Dirty air in a robot vacuum rises through a duct into a removable dust bin, and the joint between them must not leak at about 500 Pa. The duct's opening is 35.3 x 6.3 mm, and the flat land round it is 2.4 mm wide. The bin's flat underside, with an opening of 36 x 7 mm and 2 mm corners, comes to rest 2.7 mm above. It drops straight down and is held only by two light plastic latches, so the joint may push back with less than 1 N. Both sides give way by a few tenths. It sees dust, some damp and a bin lifted out every few days; 200,000 a year.

A flat frame between two flat faces, with little force to spare, suits soft self-adhesive EPDM sponge, cut on a steel-rule die.

The sponge is 4 mm thick. In the 2.7 mm gap it is squeezed by 1.3 mm, or 32%, so it still seals when duct and bin give way by a few tenths. At about 2 kPa, the 190 mm² over the land push back with only some 0.4 N, which the latches hold easily.

The hole matches the bin's opening, 36 x 7 mm, and stands 0.3 mm back from the duct's edge, so no foam stands in the air stream to catch hair. The band is 4 mm wide, as wide as it is thick, which keeps it from folding over. Its outer 1.9 mm overhangs the land, so the adhesive has only the inner part to hold on.

The part in FreeCAD (millimetres):

```python
"""Inlet seal."""

import FreeCAD as App
import Part
from FreeCAD import Vector

INLET_L = 36
INLET_W = 7
INLET_R = 2
SEAL_T = 4


def oblong(width, length, radius):
    x, y = width / 2, length / 2
    i, j = x - radius, y - radius
    z = Vector(0, 0, 1)
    edges = [
        Part.LineSegment(Vector(-i, -y, 0), Vector(i, -y, 0)).toShape(),
        Part.makeCircle(radius, Vector(i, -j, 0), z, 270, 360),
        Part.LineSegment(Vector(x, -j, 0), Vector(x, j, 0)).toShape(),
        Part.makeCircle(radius, Vector(i, j, 0), z, 0, 90),
        Part.LineSegment(Vector(i, y, 0), Vector(-i, y, 0)).toShape(),
        Part.makeCircle(radius, Vector(-i, j, 0), z, 90, 180),
        Part.LineSegment(Vector(-x, j, 0), Vector(-x, -j, 0)).toShape(),
        Part.makeCircle(radius, Vector(-i, -j, 0), z, 180, 270),
    ]
    return Part.Face(Part.Wire(edges))


def inlet_plan(grow=0):
    return oblong(INLET_L + 2 * grow, INLET_W + 2 * grow, INLET_R + grow)


seal = inlet_plan(SEAL_T).extrude(Vector(0, 0, SEAL_T))
seal = seal.cut(inlet_plan().extrude(Vector(0, 0, SEAL_T)))

result = seal
Part.show(result)
```
